The rod of a small actuator is a stainless tube, 6 mm outside, with an M5 × 0.5 internal thread 7.2 mm deep in its front end. Design the end piece that closes it and takes the customer's tool on an M3 female thread.

Taking the tube's front end as zero, the case's front wall comes to 0.6 mm behind it when the rod is fully in. The lead screw, which runs inside the tube, then ends 7.1 mm behind it. During assembly the wall's guide, with a 6.1 mm bore and a seal, is passed over the tip, so nothing may be larger than the rod.

It carries 135 N at most, in both directions. The customer needs to hold the rod still with a spanner while he tightens his tool. Splashes reach it, and water must not get into the tube. The whole length of the rod counts, so keep it short. 5,000 a year.

To keep the tip short, the M3 thread runs down inside the spigot that screws into the tube. The head is then only 2.4 mm long, yet the thread is 5 mm deep.

The spigot is M5 × 0.5, 6.2 mm long, which leaves 0.9 mm to the lead screw, with a relief 4.3 mm across below the shoulder so that the head seats square on the tube. That relief, round the M3 thread, is the weakest section: 135 N on π/4 × (4.3² − 3²) = 7.5 mm² is 18 MPa.

The hole is blind, so no water passes through the tip. The spigot is screwed in with thread locker all round, which seals the M5 thread and keeps the load's reversals from undoing it.

The head is 6 mm across like the rod, with a 0.5 mm chamfer that leads it through guide and seal. Six flats, 5.5 mm across, are a standard spanner size and stay inside the rod's diameter. The spanner must be a thin one, 2.4 mm at most: the tube behind the flats is too wide for its jaws, and an ordinary one, about 3 mm thick, would stand in the tool's way.

It is turned from stainless 303, which resists splashes and cuts cleanly in fine threads. The flats are milled last.

CAD program (CadQuery, mm):

```python
"""Rod tip. Spanner flats, an M5 x 0.5 spigot for the rod and a blind M3 for the load; origin on its shoulder."""

import math

import cadquery as cq

ROD_D = 6
TIP_L = 2.4
TIP_FLATS = 5.5
TIP_CHAMFER = 0.5
SPIGOT_D, SPIGOT_L, SPIGOT_RELIEF = 5, 6.2, (4.3, 1.1)
TIP_THREAD_D, TIP_THREAD_L, TIP_DRILL = 3, 5, (2.5, 6)      # M3 for the customer's tool


def turned(points):
    """Round piece from its half section (radius, z), revolved about Z."""
    return cq.Workplane("XZ").polyline(points).close().revolve(360, (0, 0, 0), (0, 1, 0))


head, spigot, neck, drill = ROD_D / 2, SPIGOT_D / 2, SPIGOT_RELIEF[0] / 2, TIP_DRILL[0] / 2
floor = TIP_L - TIP_DRILL[1]
tip = turned([(0, -SPIGOT_L), (spigot - 0.4, -SPIGOT_L), (spigot, 0.4 - SPIGOT_L), (spigot, -SPIGOT_RELIEF[1]), (neck, -SPIGOT_RELIEF[1]), (neck, 0), (head, 0),
              (head, TIP_L - TIP_CHAMFER), (head - TIP_CHAMFER, TIP_L), (TIP_THREAD_D / 2 + 0.1, TIP_L), (TIP_THREAD_D / 2, TIP_L - 0.1), (TIP_THREAD_D / 2, TIP_L - TIP_THREAD_L),
              (drill, TIP_L - TIP_THREAD_L), (drill, floor), (0, floor - 0.3 * TIP_DRILL[0])])
flats = cq.Workplane("XY").circle(ROD_D).polygon(6, TIP_FLATS / math.cos(math.pi / 6)).extrude(TIP_L)

result = tip.cut(flats)
```
